A robot's hollow front panel needs its left end closed and tied to the side of the base. 400 are needed a year.

Datum: the side wall's outer face for widths, the base's front plane for depths, the bench for heights.
- The panel ends 4 mm inside the datum face. Its outline (ahead, high) runs 0,120; 14,120; 45,80; 45,48; 37,48; 37,20. Its walls are 3 mm and its back is open
- The panel's end has M4 threads at 9 ahead, 114 high and at 39 ahead, 54 high
- The side wall is 8 mm thick and starts at the front plane; its upper outer edge, 120 high, is rounded to 2 mm. It has clearance holes for M4 screws from outside, counterbored 4 mm deep, 8 behind the plane, at 42 and 100 high; its inner face is free from 30 to 112 high, back to a cross member that starts 16 behind the plane
- The outside must end flush with the side wall
- It carries hand pushes on the panel, and is visible and touched

One piece has to do two jobs: cover the panel's end and reach behind the side wall. I mill it from aluminium 6061-T6 plate, first the cap from outside, then the lug in soft jaws.

The cap is 4 mm thick, which fills the step between panel and side wall and leaves the outside flush, but for two button screw heads that stand 2.2 mm proud. It follows the panel's outline, with its free corners rounded to 2.1 mm. Two 4.5 mm holes take the screws into the panel. With a square edge round its outer face, the cap would stand 0.8 mm outside the side wall's rounded edge at the top, and be sharp to the hand. So I round that edge to 2 mm, like the wall's, along the top, front and underside. Only where the cap butts on the wall does it stay square, so that the rounding runs on from one to the other. The screw heads, 7.6 mm across and 6 mm from the nearest edges, still lie on the flat, with 0.2 mm to spare.

The lug starts inside the hollow panel, where it cannot be seen, and runs 14 mm back along the wall's inner face. It is 72 mm high, so both side screws fall within it. At 8 mm thick it gives an M4 screw a thread two diameters long, without a nut that a fitter would have to hold inside the base.

The part in OpenSCAD (millimetres):

```openscad
// Left corner cap.

$fn = 96;

M4_D = 4;
M4_CLEAR = 4.5;
BASE_HALF = 245;
BASE_TOP = 120;
FOOT_H = 20;
SIDE_WALL = 8;
SIDE_INNER = BASE_HALF - SIDE_WALL;
NOSE_HALF = 241;
CAP_T = 4;
SIDE_ROUND = 2;  // of the side wall's upper outer edge
NOSE_OUTLINE = [[0, BASE_TOP], [-14, BASE_TOP], [-45, 80], [-45, 48], [-37, 48], [-37, FOOT_H]];  // y, z
NOSE_PORTS = [[-9, 114], [-39, 54]];
LUG_SCREWS = [[8, 42], [8, 100]];  // y, z of the screws into the corner caps
ARC_STEPS = 16;  // facets of each rounded corner and edge
eps = 0.01;

function unit(v) = v / norm(v);
function left(v) = [-v[1], v[0]];

// Arc at corner p of a counterclockwise outline, between the directions u and v, moved inwards by inset
function corner_arc(p, u, v, radius, inset) =
    let (
        side = sign(cross(u, v)),
        n = left(u),
        m = left(v),
        centre = p + side * radius * (n + m) / (1 + n * m),
        start = atan2(n[1], n[0]),
        turn = side * acos(u * v)
    )
    [for (i = [0 : ARC_STEPS])
        let (a = start + turn * i / ARC_STEPS)
        centre + (inset - side * radius) * [cos(a), sin(a)]];

function outline(points, radius, inset = 0) =
    let (n = len(points))
    [for (i = [0 : n - 1])
        let (
            p = points[i],
            u = unit(p - points[(i + n - 1) % n]),
            v = unit(points[(i + 1) % n] - p)
        )
        each corner_arc(p, u, v, radius, inset)];

// Plate from x = 0 to t, with its edge at x = t rounded
module rounded_plate(points, t, corner, edge) {
    levels = concat([[0, 0]],  // x, inset
        [for (i = [0 : ARC_STEPS])
            let (a = 90 * i / ARC_STEPS)
            [t - edge + edge * sin(a), edge * (1 - cos(a))]]);
    rings = [for (l = levels) [for (p = outline(points, corner, l[1])) [l[0], p[0], p[1]]]];
    n = len(rings[0]);
    last = len(rings) - 1;
    polyhedron(
        points = [for (ring = rings) each ring],
        faces = concat(
            [[for (i = [0 : n - 1]) i]],
            [for (k = [0 : last - 1], i = [0 : n - 1])
                let (
                    j = (i + 1) % n,
                    a = k * n + i,
                    b = (k + 1) * n + i,
                    c = (k + 1) * n + j,
                    d = k * n + j
                )
                each [[a, b, c], [a, c, d]]],
            [[for (i = [n - 1 : -1 : 0]) last * n + i]]
        ),
        convexity = 4
    );
}

module block(x0, x1, y0, y1, z0, z1) {
    translate([x0, y0, z0])
        cube([x1 - x0, y1 - y0, z1 - z0]);
}

// Through holes along x, from the face at that level; places are y, z
module drill(places, level, d, depth) {
    for (p = places)
        translate([level - depth - eps, p[0], p[1]])
            rotate([0, 90, 0])
                cylinder(d = d, h = depth + 2 * eps);
}

// From its inner face; heights from the bench. Its lug reaches behind the side member's wall.
module right_corner_cap() {
    lug_out = SIDE_INNER - NOSE_HALF;
    lug_low = 34;
    lug_top = 106;
    // drawn 10 too far back; its corners are just over the edge's radius, so that the rounding doesn't come to a point there
    points = concat(
        [[10, BASE_TOP]],
        [for (i = [1 : len(NOSE_OUTLINE) - 1]) NOSE_OUTLINE[i]],
        [[10, FOOT_H]]
    );

    difference() {
        union() {
            // square where it butts on the side wall: the rounding runs on
            difference() {
                rounded_plate(points, CAP_T, SIDE_ROUND + 0.1, SIDE_ROUND);
                block(-1, CAP_T + 1, 0, 11, FOOT_H - 1, BASE_TOP + 1);
            }
            block(lug_out - 8, eps, -8, 0, lug_low, lug_top);
            block(lug_out - 8, lug_out, -8, 14, lug_low, lug_top);
        }
        drill(NOSE_PORTS, CAP_T, M4_CLEAR, CAP_T);
        drill(LUG_SCREWS, lug_out, M4_D, 8);
    }
}

mirror([1, 0, 0])
    right_corner_cap();
```
